This is the armour on the front of a toy robot's right shoulder bracket, whose flat face reaches 24 mm toward the neck, 10 mm outward, 25 mm up and 9.5 mm down from the arm's roll axis. On that axis a pivot pin's head, 6.2 mm across, stands up to 1.6 mm above the face and must stay free; two headed pins, 6 mm above and below the axis, hold the plate and leave 6 mm between their heads and the face. It bears knocks and falls but no steady load, and the factory makes 30,000 a year without painting.

The plate covers most of the bracket's face with an outline of 30.5 x 35 mm, cut back at the corners. It is a 1.7 mm shell with its highest facet 5.7 mm above the bracket. The surface falls by 8° toward the neck and by 15° toward the top edge. Three fields along the edges are sunk by 0.3 mm.

Only the rib behind the pins is solid. It is 18.6 x 6.6 mm and 6 mm high, so the pins' heads clamp it against the bracket and the thin shell carries only knocks. It has three holes at 6 mm, the middle one over the pivot. A pocket 6.6 mm wide and 1.8 mm deep clears the pivot's head by 0.2 mm.

Injection moulded ABS, coloured in the resin, needs no paint.

CAD program (CadQuery, mm):

```python
"""Shoulder plate right."""

import math
import cadquery as cq

GRID = 6
DRAFT = 0.6
HOLE_D, STEP_D, STEP_H = 4, 5, 0.8
IDLER_HEAD_D = 6.2
PIN_HEAD_H = 1.6
ENGRAVE = 0.3
SERVO_W = 30
PAULDRON = [(-20.5, 25.5), (-9.5, 25.5), (10, 6.5), (10, -6.5), (7, -9.5), (-7.5, -9.5), (-20.5, 4.5)]
PAULDRON_TOP, PAULDRON_T, PAULDRON_RIDGE, PAULDRON_FALL, PAULDRON_BROW, PAULDRON_BROW_FALL = 5.7, 1.7, -4, 8, 14.5, 15


def downward(z):
    """A sketch plane that is extruded toward -z; its y is the piece's -y."""
    return cq.Plane(origin=(0, 0, z), xDir=(1, 0, 0), normal=(0, 0, -1))


def pauldron_roof(inset=0):
    """The facets of a shoulder plate: level round its holes, falling toward the neck and toward the top edge."""
    top, far = PAULDRON_TOP - inset, 2 * SERVO_W
    neck = top - (far + PAULDRON_RIDGE) * math.tan(math.radians(PAULDRON_FALL))
    brow = top - (far - PAULDRON_BROW) * math.tan(math.radians(PAULDRON_BROW_FALL))
    across = (
        cq.Workplane("XZ")
        .polyline([(-far, -far), (far, -far), (far, top), (PAULDRON_RIDGE, top), (-far, neck)])
        .close()
        .extrude(far, both=True)
    )
    along = (
        cq.Workplane("YZ")
        .polyline([(-far, -far), (far, -far), (far, brow), (PAULDRON_BROW, top), (-far, top)])
        .close()
        .extrude(far, both=True)
    )
    return across.intersect(along)


def pauldron():
    """The faceted shell of a shoulder plate, over a bracket's face at z = 0; the roll axis is the origin."""
    plate = (
        cq.Workplane("XY")
        .polyline(PAULDRON[::-1])
        .close()
        .extrude(GRID)
        .edges("|Z")
        .fillet(1.5)
        .intersect(pauldron_roof())
        .cut(pauldron_roof(PAULDRON_T))
    )
    # three sunk fields along the edges
    fields = (
        cq.Workplane("XY")
        .polyline([(-9.5, 20), (-0.5, 11), (8, 11), (-6.5, 27), (-9.5, 27)])
        .close()
        .polyline([(-22, 5), (-14.5, 5), (-6.5, -3.5), (-6.5, -11), (-22, -11)])
        .close()
        .polyline([(-22, 8.5), (-18.5, 11), (-18.5, 20), (-22, 22)])
        .close()
        .extrude(GRID)
        .cut(pauldron_roof(ENGRAVE))
    )
    return plate.cut(fields)


def make_shoulder_plate_left():
    boss = cq.Workplane(downward(GRID)).slot2D(3 * GRID + 0.6, GRID + 0.6, 90).extrude(GRID, taper=DRAFT)
    head_room = cq.Workplane("XY").box(
        2 * GRID, IDLER_HEAD_D + 0.4, PIN_HEAD_H + 0.2, centered=(True, True, False)
    )
    return (
        pauldron()
        .union(boss)
        # pin holes that are cored from one side only
        .copyWorkplane(cq.Workplane("XY", origin=(0, 0, GRID)))
        .pushPoints([(0, -GRID), (0, 0), (0, GRID)])
        .cboreHole(HOLE_D, STEP_D, STEP_H)
        .cut(head_room)  # room for the idler pin's head
    )


result = make_shoulder_plate_left().mirror("YZ")
```
